We need 200,000 plain bearings a year, two for each caged toy quadcopter, to let the cage turn on a fixed steel axle at 160 rpm without grease. Take the hub's inner face as z = 0, with outward positive. The hub has a 3.8 mm bore, 1.4 mm long and chamfered to 4.4 mm inside, then a recess 4.9 mm across and 1 mm deep that opens outward. The axle is 1.8 mm thick with a 0.3 mm end chamfer, and its end stands at z = -1.6 when centred; it may float 0.3 mm either way. If the toy lands on its hub, the axle pushes outward with about 500 N. The bearing must stay fixed in the hub for good, with nothing standing out of the recess.

PA6 runs dry on steel and can be riveted over cold, so one injection moulding is bearing, thrust stop and fastener. It is drawn as staked: the spigot fills the hub's bore, and its 4.7 mm head lies in the recess, 0.3 mm below the rim.

The flange sits on the inside because the hard push comes from there. It spreads 500 N over 17 mm², or 29 MPa, and the head only keeps the sleeve in place.

The 2 mm bore is blind, with its floor at z = -1.3. About 3.4 mm of plastic backs the axle's edge, so punching shear is 500 / (π × 1.8 × 3.4) = 26 MPa. The floor copies the chamfered axle end, so the full 2.54 mm² bears instead of a 1.13 mm² flat. That is still 197 MPa, so a dent is possible and needs testing. The cage's tilt is limited by the distance between its two sleeves: 0.2 mm of play over the 112 mm axle is 0.1°. The bore is 10.7 mm deep to keep hold of the axle: a blow must force the hubs about 10 mm apart before an end slips out.

The model, in build123d:

```python
"""Hub sleeve. As staked: the spigot fills the hub's bore, and its dished head lies in the recess."""

import math
from build123d import *

DRAFT, FINE_DRAFT = 1, 0.6
HUB_BORE = 3.8
HUB_Z = 57.6
HUB_LAND = 1.4
AXLE_D, AXLE_L, AXLE_CHAMFER = 1.8, 112, 0.3
PIVOT_PLAY, END_FLOAT = 0.2, 0.6
SLEEVE_D, SLEEVE_L, FLANGE_D, FLANGE_T = 3.3, 12, 6.4, 1.8
STAKE_D = 4.7
STAKE_T = 0.7
DISH_D, DISH_DEPTH = 2.8, 0.5
SLEEVE_RIB_L, SLEEVE_RIB_R, SLEEVE_RIB_T = 8, 2.7, 0.9
THRUST_Z = (AXLE_L + END_FLOAT) / 2 - HUB_Z  # the bore's floor; the sleeve is solid from there to its head
DOWN = (Align.CENTER, Align.CENTER, Align.MAX)


def tan(degrees):
    return math.tan(math.radians(degrees))


def flat(points, plane=Plane.XY):
    """A face through the points of a plane."""
    area = sum(a[0] * b[1] - b[0] * a[1] for a, b in zip(points, [*points[1:], points[0]]))
    return Face(Wire.make_polygon([plane.from_local_coords(p) for p in (points if area > 0 else points[::-1])]))


def box_outline(x0, x1, y0, y1):
    return [(x0, y0), (x1, y0), (x1, y1), (x0, y1)]


def grown(points, by):
    """The polygon with each side moved outward."""
    way = math.copysign(1, sum(a[0] * b[1] - b[0] * a[1] for a, b in zip(points, [*points[1:], points[0]])))
    corners = [Vector(p) for p in points]
    normals = [(b - a).normalized().cross(Vector(0, 0, way)) for a, b in zip(corners, [*corners[1:], corners[0]])]
    return [tuple(p + (m + n) * (by / (1 + m.dot(n))))[:2] for p, m, n in zip(corners, [normals[-1], *normals], normals)]


def drafted(points, *heights, widest=None, draft=DRAFT):
    """An upright prism that has the outline at one height, the first if not given, and draws in from there."""
    widest = heights[0] if widest is None else widest
    rings = [[(x, y, z) for x, y in grown(points, -abs(z - widest) * tan(draft))] for z in heights]
    sides = [[a[k - 1], a[k], b[k], b[k - 1]] for a, b in zip(rings, rings[1:]) for k in range(len(points))]
    return Solid(Shell([Face(Wire.make_polygon(corners)) for corners in (rings[0], *sides, rings[-1])]))


def turned(points, at=(0, 0)):
    """A body of revolution about an upright axis, from (radius, height) points."""
    return Solid.revolve(flat(points, Plane.XZ), 360, Axis.Z).moved(Pos(*at))


def post(at, d, foot, tip, draft=DRAFT):
    """A round post or core pin, d across at its tip."""
    return turned([(0, foot), (d / 2 + abs(tip - foot) * tan(draft), foot), (d / 2, tip), (0, tip)], at)


def sleeve(spigot):
    """The cage's plain bearing. z = 0 is the flange's face against the hub. The floor of the bore has the shape of the axle's end, so that its whole section bears."""
    bore, seat = (AXLE_D + PIVOT_PLAY) / 2, AXLE_D / 2 - AXLE_CHAMFER
    with BuildPart() as one:
        add(post((0, 0), SLEEVE_D, -FLANGE_T, -SLEEVE_L, FINE_DRAFT))
        Cylinder(FLANGE_D / 2, FLANGE_T, align=DOWN)
        add(turned([(0, 0), *spigot]))
        add(drafted(box_outline(bore, SLEEVE_RIB_R, -SLEEVE_RIB_T / 2, SLEEVE_RIB_T / 2), -FLANGE_T, -SLEEVE_RIB_L, draft=FINE_DRAFT))
        add(turned([(0, THRUST_Z), (seat, THRUST_Z), (bore, THRUST_Z + seat - bore), (bore, 0.3 - SLEEVE_L), (bore + 0.2, -SLEEVE_L), (0, -SLEEVE_L)]), mode=Mode.SUBTRACT)
    return one.part


shank, head, top = HUB_BORE / 2, STAKE_D / 2, HUB_LAND + STAKE_T

result = sleeve([(shank, 0), (shank, HUB_LAND), (head, HUB_LAND), (head, top - 0.2), (head - 0.2, top), (DISH_D / 2, top), (DISH_D / 8, top - DISH_DEPTH), (0, top - DISH_DEPTH)])
```
